Design the lid of a small steering servo; it closes the gear room and carries the mounting ears. Heights are from the servo's base, lengths from its middle. The lid meets a 30.5 x 16 mm case at height 19.7, where a locating lip 0.6 mm thick and 0.8 mm high rises between the case's corners, 0.7 mm in from its outside, and four 1.4 mm screws arrive from below at ±13.55, ±6.3 and end at 25.25. A 4.94 mm output journal leaves through it at −7.7, pushing sideways with up to 85 N. Gear pins of 1.2 mm at +1.0 and 1 mm at +8.2 end at 29.1 and need support; the gear wheels reach 27.75 and the output's shoulder 27.9. The wheels are 13.25 mm across on the output, up to height 24.75, 11.25 mm on the 1.2 mm pin, up to 27.75, and 11.95 mm on the 1 mm pin, up to 20.6. The gear on the 1.2 mm pin has a round recess in its top, 4 mm wide and 1.3 mm deep. A nub on the output gear, 5.3 mm in radius, 40 degrees wide and up to height 27.6, points away from the gear pins at centre and must be stopped 70 degrees each side of centre against 0.22 N m. Four 4 mm chassis pegs on 38.2 x 7.8 mm enter the ears, which rest at height 22. The steering horn turns over the lid with its underside at 30.9, and the lid must stay below it. It works outdoors in dust and knocks; 200,000 are made a year.

One nylon moulding serves as lid, upper bearing, end stop and mounting. Bore and pin sockets sit in the same core, so their spacing doesn't depend on how the mould halves meet.

The ceiling is at 28 mm, 0.25 mm above the gear wheels. A collar and a raised boss give the output a 5 mm bore 2.5 mm long, so 85 N makes about 7 MPa. The boss ends at 30.5 mm, 0.4 mm under the horn.

The pin sockets end at 29.35 mm, 0.25 mm beyond the pins, so the lid closes on its seam and not on a pin. That is above the 29 mm lid surface, so a pad and a small boss rise to 30 mm over them.

Two buttressed lugs stop the nub. At 4.25 mm radius it presses with 52 N on about 5 mm², or 10 MPa.

The ears are 2.1 mm thick, with a gusset above each. Their 4.2 mm holes open outward, since only about 0.1 mm of wall would remain. The screws bite about 5 mm deep in 1.15 mm pilots.

The model, in build123d:

```python
"""Top cover."""

from collections import namedtuple
from math import cos, radians, sin, tan
from build123d import *

CASE_L, CASE_W, CASE_R = 30.5, 16, 1.2
UPPER_SEAM_Z = 19.7
LID_Z = 29
PAD_Z = 30
DRAFT = 0.6
WALL = 1.3
LEAD_IN = 0.3
INSIDE_R = 0.4
LIP_T, LIP_H, LIP_PLAY = 0.6, 0.8, 0.1  # lap joint at the seam with the case
SCREW_X, SCREW_Y = 13.55, 6.3
SCREW_CLEAR_D, SCREW_PILOT_D, SCREW_PILOT_Z = 1.8, 1.15, 26.5
POST_R = 1.65
EAR_SPAN, EAR_Z, EAR_T, EAR_R = 42.7, 22, 2.1, 1.7
EAR_HOLE_D, EAR_PITCH_X, EAR_PITCH_Y, EAR_SLOT = 4.2, 38.2, 7.8, 2.2
EAR_SUNK_X, EAR_SUNK = 13.5, 0.1
EAR_EDGE_R, EAR_BLEND_R = 0.15, 0.4
GUSSET_L, GUSSET_H, GUSSET_W, GUSSET_RIDGE = 1.9, 2.5, 1.8, 0.4
SLOPE_X, SLOPE_END_Z = 11.9, 27.1
EDGE_R, BLEND_R = 0.25, 0.2
PAD_W, PAD_R = 14, 0.5
OUTPUT_PAD_X, OUTPUT_PAD_D = (-12.5, -1.1), 14
PLAIN_PAD_X = (1.9, 11.4)
BOSS_D, BOSS_Z = 10.4, 30.5
PIN_BOSS_D = 3
DIMPLE_X, DIMPLE_D, DIMPLE_H, PIP_D = 6.5, 2.1, 0.2, 0.9
LID_T = 1
CEILING_Z = LID_Z - LID_T
COLLAR_D = 8  # round the output's upper bearing
MOTOR_L = 15
MOTOR_REAR_Z = 1.4
Stage = namedtuple("Stage", "module pinion wheel centres face shift pinion_tip_d wheel_tip_d backlash")
STAGE_1 = Stage(0.3, 7, 38, 6.8, 0.8, 0.5, 2.9, 11.85, 0.03)
STAGE_2 = Stage(0.25, 11, 47, 7.2, 1.9, 0.25, 3.4, 11.95, 0.025)
STAGE_3 = Stage(0.4, 9, 27, STAGE_2.centres, 2.55, 0.25, 4.6, 11.25, 0.04)
STAGE_4 = Stage(0.6, 8, 21, 8.7, 3.7, 0.15, 6.2, 13.25, 0.04)
OUTPUT_X = -7.7
PIN_A_X = OUTPUT_X + STAGE_4.centres
PIN_B_X = PIN_A_X + STAGE_2.centres
GEAR_ROOM, FACE_ROOM = 0.2, 0.25  # from tooth tips and from wheel faces to the case
END_PLAY = 0.2  # in all on each shaft
WHEEL_GAP = 0.45  # between wheels that overlap; end play and rocking leave 0.1 of it
PIN_A_D = 1.2
PIN_B_D = 1
PIN_SOCKET_Z = 29.35
SOCKET_PLAY = 0.01
PIN_LEAD_IN = 0.2
SOCKET_A_BOSS_D = 3.4
GEAR_3_CUP_H = 1.3
DECK_T = 0.8
UNDER_DECK_Z = MOTOR_REAR_Z + MOTOR_L
DECK_Z = UNDER_DECK_Z + DECK_T
GEAR_1_Z = DECK_Z + FACE_ROOM
GEAR_2_Z = GEAR_1_Z + STAGE_1.face + WHEEL_GAP
GEAR_3_Z = GEAR_2_Z + STAGE_2.face + WHEEL_GAP
WHEEL_3_Z = GEAR_3_Z + STAGE_4.face + WHEEL_GAP
GEAR_TOP_Z = WHEEL_3_Z + STAGE_3.face
UPPER_BORE_D = 5
JOURNAL_LEAD_IN = 0.12
NUB_ANGLE = 40
LUG_ANGLE, LUG_R = 24, 3.2
LUG_Z = WHEEL_3_Z
TRAVEL, OVERTRAVEL = 60, 10  # degrees that the receiver drives each way from square, and on from there to the stops
UP = (Align.CENTER, Align.CENTER, Align.MIN)
DOWN = (Align.CENTER, Align.CENTER, Align.MAX)


def level(z):
    return Plane.XY.offset(z)


def lean(height, angle=DRAFT):
    return height * tan(radians(angle))


def polar(r, angle):
    return r * cos(radians(angle)), r * sin(radians(angle))


def rings(builder, z, d):
    """The circular edges of diameter d at height z."""
    return builder.edges().filter_by(GeomType.CIRCLE).filter_by_position(Axis.Z, z - 0.01, z + 0.01).filter_by(lambda e: abs(2 * e.radius - d) < 0.01)


def corners():
    return GridLocations(2 * SCREW_X, 2 * SCREW_Y, 2, 2)


def corner_blocks(z, r):
    """The four corners of the case, each out to r round its screw."""
    side = 4 * POST_R
    with BuildSketch(level(z)) as blocks:
        with GridLocations(2 * (SCREW_X - r) + side, 2 * (SCREW_Y - r) + side, 2, 2):
            RectangleRounded(side, side, r)
    return blocks.sketch


def room(mouth, end, rounded=True):
    """The inside of a shell between its walls and corner posts, narrowing from its mouth by the draft."""
    with BuildPart() as inside:
        for z, inset in ((mouth, 0), (end, lean(abs(end - mouth)))):
            posts = corner_blocks(0, POST_R + inset)
            with BuildSketch(level(z)):
                Rectangle(CASE_L - 2 * (WALL + inset), CASE_W - 2 * (WALL + inset))
                add(posts, mode=Mode.SUBTRACT)
        loft(ruled=True)
        if rounded:
            fillet(inside.edges().group_by(Axis.Z)[-1 if end > mouth else 0], INSIDE_R)
    return inside.part


def lips(z, play=0.0, cable_end=True):
    """The locating lips between the corner posts; with play, the rebates that take them."""
    posts = corner_blocks(0, POST_R + 4 * LIP_PLAY - play)
    inset = WALL - LIP_T - play
    with BuildSketch(level(z)) as strips:
        Rectangle(CASE_L - 2 * inset, CASE_W - 2 * inset)
        add(posts, mode=Mode.SUBTRACT)
        if not play:
            Rectangle(CASE_L - 2 * WALL, CASE_W - 2 * WALL, mode=Mode.SUBTRACT)
        if not cable_end:
            with Locations((-CASE_L / 2, 0)):
                Rectangle(3 * WALL, 2 * SCREW_Y, mode=Mode.SUBTRACT)
    return strips.sketch


def sector(z, x, inner, outer, start, end):
    with BuildSketch(level(z)) as wedge:
        with Locations((x, 0)):
            Polygon(polar(inner, start), polar(outer, start), polar(outer, end), polar(inner, end), align=None)
    return wedge.sketch


def under_ears():
    """The space under both ears, from the inner edge of the sunk corners outward."""
    with BuildPart() as space:
        with Locations((0, 0, EAR_Z)), GridLocations(2 * EAR_SUNK_X + EAR_SPAN, 0, 2, 1):
            Box(EAR_SPAN, 2 * EAR_SPAN, EAR_Z - UPPER_SEAM_Z, align=DOWN)
    return space.part


def under_slope(drop):
    """All that lies under the lid's sloped shoulder, lowered by drop."""
    fall = (LID_Z - SLOPE_END_Z) / (CASE_L / 2 - SLOPE_X)
    reach = EAR_SPAN / 2 - SLOPE_X
    with BuildPart() as wedge:
        with BuildSketch(Plane.XZ):
            Polygon((-CASE_L, 0), (SLOPE_X + reach, 0), (SLOPE_X + reach, LID_Z - drop - fall * reach),
                    (SLOPE_X - reach, LID_Z - drop + fall * reach), (-CASE_L, LID_Z - drop + fall * reach), align=None)
        extrude(amount=CASE_W, both=True)
    return wedge.part


def pads(z, inset=0.0):
    """The two raised pads of the lid; inset, the hollows under them."""
    with BuildSketch(level(z)) as outline:
        for left, right in (OUTPUT_PAD_X, PLAIN_PAD_X):
            with Locations(((left + right) / 2, 0)):
                RectangleRounded(right - left - 2 * inset, PAD_W - 2 * inset, PAD_R)
        with BuildSketch():
            with Locations((OUTPUT_X, 0)):
                Circle(OUTPUT_PAD_D / 2 - inset)
                Rectangle(OUTPUT_PAD_D, PAD_W - 2 * inset - 4 * PAD_R, align=(Align.MAX, Align.CENTER), mode=Mode.INTERSECT)
    return outline.sketch


ear_top = EAR_Z + EAR_T
with BuildPart() as inside:
    add(room(UPPER_SEAM_Z, CEILING_Z))
    add(under_slope(WALL), mode=Mode.INTERSECT)
    for x, stage, top in ((OUTPUT_X, STAGE_4, LUG_Z), (PIN_B_X, STAGE_2, GEAR_3_Z)):
        with BuildSketch(level(UPPER_SEAM_Z)):
            with Locations((x, 0)):
                Circle(stage.wheel_tip_d / 2 + GEAR_ROOM)
        extrude(amount=top - UPPER_SEAM_Z, taper=DRAFT)
    extrude(pads(CEILING_Z - INSIDE_R, LID_T), amount=PAD_Z - LID_Z + INSIDE_R)
    extrude(lips(UPPER_SEAM_Z, LIP_PLAY), amount=LIP_H + 2 * LIP_PLAY)

with BuildPart() as blends:
    # From the end walls into the tops of the ears; they run out round the corners
    inset = lean(ear_top - UPPER_SEAM_Z)
    with BuildSketch(level(ear_top)):
        RectangleRounded(CASE_L - 2 * inset, CASE_W - 2 * inset, CASE_R - inset)
    extrude(amount=2 * EAR_BLEND_R, taper=DRAFT)
    with Locations((0, 0, ear_top)):
        Box(EAR_SPAN, EAR_SPAN, EAR_BLEND_R, align=DOWN)
    fillet(blends.edges().filter_by_position(Axis.Z, ear_top, ear_top).filter_by(lambda e: max(abs(e.center().X), abs(e.center().Y)) < CASE_L / 2), EAR_BLEND_R)
    Box(EAR_SPAN - 2 * EAR_R, CASE_W - 2 * (inset + EAR_EDGE_R), LID_Z, align=UP, mode=Mode.INTERSECT)

with BuildPart() as ears:
    with BuildSketch(level(UPPER_SEAM_Z)):
        RectangleRounded(EAR_SPAN, CASE_W, EAR_R)
    extrude(amount=ear_top - UPPER_SEAM_Z, taper=DRAFT)
    fillet(ears.edges().group_by(Axis.Z)[-1], EAR_EDGE_R)

with BuildPart() as cover:
    with BuildSketch(level(UPPER_SEAM_Z)):
        RectangleRounded(CASE_L, CASE_W, CASE_R)
    extrude(amount=LID_Z - UPPER_SEAM_Z, taper=DRAFT)
    add(under_slope(0), mode=Mode.INTERSECT)
    fillet(cover.edges().filter_by(lambda e: e.bounding_box().min.Z > ear_top and abs(e.center().X - SLOPE_X) > EDGE_R / 10), EDGE_R)

    # Ears, flush with the sides; the corners under them are sunk and lean the other way
    add(ears.part)
    add(blends.part)
    add(under_ears(), mode=Mode.SUBTRACT)
    with BuildSketch(level(EAR_Z)):
        RectangleRounded(CASE_L - EAR_SUNK, CASE_W - 2 * EAR_SUNK, CASE_R)
    extrude(amount=UPPER_SEAM_Z - EAR_Z, taper=DRAFT)
    with BuildSketch(level(EAR_Z)):
        with GridLocations(EAR_PITCH_X, EAR_PITCH_Y, 2, 2):
            Circle(EAR_HOLE_D / 2)
        with GridLocations(EAR_SPAN, EAR_PITCH_Y, 2, 2):
            Rectangle(EAR_SPAN - EAR_PITCH_X, EAR_SLOT)
    extrude(amount=EAR_T, mode=Mode.SUBTRACT)
    for side in (-1, 1):
        for z, tip, width in ((ear_top, CASE_L / 2 + GUSSET_L, GUSSET_W), (ear_top + GUSSET_H, CASE_L / 2 - EDGE_R, GUSSET_RIDGE)):
            root = CASE_L / 2 - 2 * EDGE_R
            with BuildSketch(level(z)):
                Polygon(*[(side * x, side * y / 2) for x, y in ((root, -width), (tip, -GUSSET_RIDGE), (tip, GUSSET_RIDGE), (root, width))], align=None)
        loft(ruled=True)

    # Pads, the round boss under the horn, the boss over pin A and the dimple
    extrude(pads(LID_Z), amount=PAD_Z - LID_Z)
    with Locations((PIN_A_X, 0, LID_Z)):
        Cylinder(PIN_BOSS_D / 2, PAD_Z - LID_Z, align=UP)
    fillet(cover.edges().group_by(Axis.Z)[-1], EDGE_R)
    with Locations((OUTPUT_X, 0, PAD_Z)):
        Cylinder(BOSS_D / 2, BOSS_Z - PAD_Z, align=UP)
    fillet(cover.edges().group_by(Axis.Z)[-1], EDGE_R)
    fillet(rings(cover, PAD_Z, BOSS_D), BLEND_R)
    with BuildSketch(level(PAD_Z)):
        with Locations((DIMPLE_X, 0)):
            Circle(DIMPLE_D / 2)
            Circle(PIP_D / 2, mode=Mode.SUBTRACT)
    extrude(amount=-DIMPLE_H, mode=Mode.SUBTRACT)

    # Gear room, with the output's upper bearing, its two stops and the sockets of the pins
    add(inside.part, mode=Mode.SUBTRACT)
    with Locations((OUTPUT_X, 0, CEILING_Z)):
        Cylinder(COLLAR_D / 2, LID_T, align=UP)
        Cylinder(UPPER_BORE_D / 2, BOSS_Z - CEILING_Z, align=UP, mode=Mode.SUBTRACT)
        Cone(UPPER_BORE_D / 2 + JOURNAL_LEAD_IN, UPPER_BORE_D / 2, JOURNAL_LEAD_IN, align=UP, mode=Mode.SUBTRACT)
    face = 180 - TRAVEL - OVERTRAVEL - NUB_ANGLE / 2
    for behind, outer in ((0, CASE_W / 2 - WALL / 2), (LUG_ANGLE, LUG_R + WALL)):  # a lug, and its buttress
        for start in (face - behind - LUG_ANGLE, behind - face):
            extrude(sector(LUG_Z, OUTPUT_X, LUG_R, outer, start, start + LUG_ANGLE), amount=LID_Z - LUG_Z)
    thrust_a_z, thrust_b_z = GEAR_TOP_Z - GEAR_3_CUP_H + END_PLAY / 3, GEAR_TOP_Z + END_PLAY / 2
    for x, d, boss_d, thrust_z in ((PIN_A_X, PIN_A_D, SOCKET_A_BOSS_D, thrust_a_z), (PIN_B_X, PIN_B_D, PIN_BOSS_D, thrust_b_z)):
        r = (d + SOCKET_PLAY) / 2
        with Locations((x, 0, thrust_z)):
            Cone(boss_d / 2, boss_d / 2 + lean(LID_Z - thrust_z), LID_Z - thrust_z, align=UP)
            Cylinder(r, PIN_SOCKET_Z - thrust_z, align=UP, mode=Mode.SUBTRACT)
            Cone(r + PIN_LEAD_IN, r, PIN_LEAD_IN, align=UP, mode=Mode.SUBTRACT)
    with Locations((0, 0, UPPER_SEAM_Z)), corners():
        height = SCREW_PILOT_Z - UPPER_SEAM_Z
        Cone(SCREW_PILOT_D / 2 + lean(height / 2), SCREW_PILOT_D / 2 - lean(height / 2), height, align=UP, mode=Mode.SUBTRACT)
        Cone(SCREW_CLEAR_D / 2 - JOURNAL_LEAD_IN, SCREW_PILOT_D / 2, LEAD_IN, align=UP, mode=Mode.SUBTRACT)

result = cover.part
```
